A gripper jaw swings from 2.5° past parallel to 90° open and carries the customer's finger. Measure from the pivot axis: x outward, z toward the tip.

- Runs between hard-anodised cheeks 18.975 mm apart, with 0.035 mm of total play.
- Holds two pivot bushes, 7.03 mm outside and 8 mm long, one from each side.
- Holds a 4 x 16 mm link pin at x 2.5, z -10.5. The link on it is 7.7 mm thick with a 3.7 mm eye radius, and points inward, 5° to 31° toward the tip.
- A full-width crosshead end of 3.7 mm radius moves at x -9 from z -9.7 (closed) to 9.4 (open).
- The slot's floor is at z -18.4.
- Fingers: 12 mm tongue, M5 screws at z 17.6 and 30.3, on either face.
- Worst load: 3.3 kN on the link pin, resisted at the finger.
- -28 to 80 °C, greased once. Needed: 600 a year.

Thin walls round pressed bushes and flanks that slide for life call for steel. I take 42CrMo4 pre-hardened, so no heat treatment follows machining. Profile, pivot bore and link-pin hole are machined in one set-up, which ties the link pin to the pivot. The flanks are then ground to the slot and chrome plated.

The jaw is 14.2 mm thick. Its inner side is cut back below the pivot to let the crosshead pass, with a 5 mm radius in the throat that leaves 1.3 mm beside the bush bore. The 8 mm fork has a roof that rises inward at 26°, between the link and the bushes.

In the throat the link adds 33 N m / 9.7 mm / 24 mm² = 140 MPa to an estimated 450 MPa from the press fit. The steel yields near 750.

Each face has a channel 12 mm wide and 3.2 mm deep for the finger's tongue. The M5 holes run through the 7.8 mm web between them, so one pair serves both faces.

The model, in build123d:

```python
"""Jaw."""

import math
from build123d import *

EDGE = 0.3
DRILL_POINT = 118
PIN_PRESS = -0.01
HARD_COAT, CHROME = 0.025, 0.005  # on body and jaws; half of the hard coat grows outward
JAW_PLAY = 0.035
SLOT_W = 19
FORK_W = 8
PIN_D = 4
PIN_PRESS_D = PIN_D + PIN_PRESS
JAW_W, JAW_EDGE = SLOT_W - HARD_COAT - 2 * CHROME - JAW_PLAY, 0.5  # ground to its slot
JAW_OUT, JAW_IN, JAW_TIP, JAW_FOOT = 6.6, -7.6, 36.3, -14.2
TAIL_IN, TAIL_R, THROAT_Z, THROAT_R, THROAT_ANGLE = -3.4, 3, 0.3, 5, 30  # room for the crosshead
TAIL_PIN = (2.5, -10.5)
HEEL_R, WINDOW_Z, FORK_ANGLE = 1, -8.1, 26  # the fork's roof rises inward from the window, between link and bushes
CHANNEL_W, CHANNEL_DEPTH, CHANNEL_END, CHANNEL_END_R, CHANNEL_FLOOR_R = 12, 3.2, 10.3, 2.7, 1.5
FINGER_THREAD, FINGER_HOLES = 5, (17.6, 30.3)  # M5 screws hold the customer's fingers
JAW_BORE = 7


def tan(degrees):
    return math.tan(math.radians(degrees))


JAW_OUTLINE = [
    (JAW_IN, JAW_TIP, 0),
    (JAW_OUT, JAW_TIP, 0),
    (JAW_OUT, JAW_FOOT, HEEL_R),
    (TAIL_IN, JAW_FOOT, TAIL_R),
    (TAIL_IN, THROAT_Z - (TAIL_IN - JAW_IN) * tan(THROAT_ANGLE), THROAT_R),
    (JAW_IN, THROAT_Z, 0),
]


def hole(*steps, mouth=EDGE, point=False):
    """What a hole takes away, down from z = 0: steps (diameter, depth), a chamfered mouth, and the drill's point."""
    profile, top = [(0, 0), (steps[0][0] / 2 + mouth, 0)], mouth
    for d, depth in steps:
        profile += [(d / 2, -top), (d / 2, -depth)]
        top = depth
    profile.append((0, -top - point * steps[-1][0] / 2 / tan(DRILL_POINT / 2)))
    with BuildPart(mode=Mode.PRIVATE) as tool:
        with BuildSketch(Plane.XZ) as section:
            Polygon(*dict.fromkeys(profile), align=None)
        revolve(section.sketch, Axis.Z)
    return tool.part


def rims(part, radius):
    """The circular edges of that radius."""
    return part.edges().filter_by(GeomType.CIRCLE).filter_by(lambda edge: abs(edge.radius - radius) < 1e-4)


def channel():
    """What a finger channel takes away, from a face at x = 0 toward -x."""
    with BuildPart(mode=Mode.PRIVATE) as tool:
        with BuildSketch(Plane.YZ) as plan:
            with Locations((0, CHANNEL_END)):
                RectangleRounded(CHANNEL_W, JAW_TIP, CHANNEL_END_R, align=(Align.CENTER, Align.MIN))
        extrude(plan.sketch, amount=-CHANNEL_DEPTH)
        fillet(tool.edges().group_by(Axis.X)[0], CHANNEL_FLOOR_R)
    return tool.part


with BuildPart() as jaw:
    with BuildSketch(Plane.XZ) as side_view:
        Polygon(*[corner[:2] for corner in reversed(JAW_OUTLINE)], align=None)
        for x, z, radius in JAW_OUTLINE:
            if radius:
                fillet(side_view.vertices().sort_by_distance((x, z, 0))[0], radius)
        Circle(JAW_BORE / 2, mode=Mode.SUBTRACT)
        with Locations(TAIL_PIN):
            Circle(PIN_PRESS_D / 2, mode=Mode.SUBTRACT)
    extrude(amount=JAW_W / 2, both=True)
    chamfer([edge for flank in jaw.faces().filter_by(Axis.Y) for edge in flank.outer_wire().edges()], JAW_EDGE)
    chamfer(rims(jaw, JAW_BORE / 2) + rims(jaw, PIN_PRESS_D / 2), EDGE)
    # Fork for the link
    with BuildSketch(Plane.XZ):
        Polygon((JAW_IN, JAW_FOOT), (JAW_OUT, JAW_FOOT), (JAW_OUT, WINDOW_Z), (JAW_IN, WINDOW_Z + (JAW_OUT - JAW_IN) * tan(FORK_ANGLE)), align=None)
    extrude(amount=FORK_W / 2, both=True, mode=Mode.SUBTRACT)
    # A finger channel in each face, and the tapped holes through the web between them
    with Locations(Location((JAW_OUT, 0, 0)), Location((JAW_IN, 0, 0), (0, 0, 180))):
        add(channel(), mode=Mode.SUBTRACT)
    for x, turn in ((JAW_OUT - CHANNEL_DEPTH, 90), (JAW_IN + CHANNEL_DEPTH, -90)):
        with Locations(*[Location((x, 0, z), (0, turn, 0)) for z in FINGER_HOLES]):
            add(hole((FINGER_THREAD, JAW_OUT)), mode=Mode.SUBTRACT)

result = jaw.part
```
